In the robot's wrist a short shaft takes the drive from a mitre gear to a spur gear beside it. Measure along the shaft from the point where the mitre gears' axes cross.

- Mitre gear: 14.3 to 29.5 mm, bore 12, keyway for a 4 × 4 key. A 0.5 mm shim follows it.
- Ball bearings, 12 × 28 × 8: at 30 to 38 and 53 to 61. Their housing stops both outer rings on the sides that face each other.
- Spur gear: 61 to 72, bore 12, the same key size. It must be held on endways.
- A cover closes the room at 78.

The shaft passes 6 N m at peak and runs at up to 4,800 rpm in grease. Each robot has two, so 3,000 a year.

Both bearings and both gears have 12 mm bores, so the shaft is 12 mm at each end. Between the bearings it steps up to 15, from 38 to 53, and these shoulders stop the inner rings just where the housing stops the outer ones.

It ends at 71.5 mm, half a millimetre inside the spur gear. A washer under an M5 screw in the shaft's end therefore presses on the gear and clamps it to the bearing, and the low head stays under the cover. The outer keyway runs out of the end, so the gear slides on over its key.

With a keyway 2.5 mm deep I count on a 7 mm core round the axis, hollowed by the M5 thread: 6 N m gives about 120 MPa in shear, and quenched and tempered 42CrMo4 yields at over 400. It's turned from bar, tapped and keyseated, and both journals are ground to h5 for bearings and gears.

The model, in CadQuery:

```python
"""Cross shaft."""

import math
import cadquery as cq

PITCH = {5: 0.8}
KEY = {12: (4, 2.5)}  # DIN 6885: width, depth in shaft
DRILL_POINT = math.tan(math.radians(20))
CROSS_SHAFT = [(12, 15, 38), (15, 38, 53), (12, 53, 71.5)]  # steps: (diameter, from, to)
EDGE = 0.3  # chamfer
CROSS_SHAFT_TAP = (5, 10)  # diameter, depth
CROSS_KEYS = [(12, 17, 12), (12, 60, 16)]  # shaft, start, length


def shaft_keyway(shaft, start, length):
    """A parallel key along z, on the +x side of the shaft."""
    width, depth = KEY[shaft]
    floor = shaft / 2 - depth
    return (
        cq.Workplane("YZ", origin=(floor, 0, start + length / 2))
        .rect(width, length)
        .extrude(shaft - floor)
        .edges("|X")
        .fillet(width / 2 - 0.01)
    )


def tapped_hole(level, d, depth):
    """The thread and its core drilling, down from level."""
    r, pitch = d / 2, PITCH[d]
    core, drilled = r - pitch / 2, depth + 2 * pitch
    return (
        cq.Workplane("XZ", origin=(0, 0, level))
        .polyline([
            (0, 0.5),
            (r, 0.5),
            (r, -depth),
            (core, -depth),
            (core, -drilled),
            (0, -drilled - core * DRILL_POINT),
        ])
        .close()
        .revolve(360, (0, 0), (0, 1))
    )


(shaft_d, bottom, _), (collar_d, collar_start, collar_end), (_, _, top) = CROSS_SHAFT

collar = (
    cq.Workplane("XY", origin=(0, 0, collar_start))
    .circle(collar_d / 2)
    .extrude(collar_end - collar_start)
    .edges("%CIRCLE")
    .chamfer(EDGE)
)

piece = (
    cq.Workplane("XY", origin=(0, 0, bottom))
    .circle(shaft_d / 2)
    .extrude(top - bottom)
    .edges("%CIRCLE")
    .chamfer(EDGE)
    .union(collar)
)

for way in CROSS_KEYS:
    piece = piece.cut(shaft_keyway(*way))

result = piece.cut(tapped_hole(top, *CROSS_SHAFT_TAP))
```
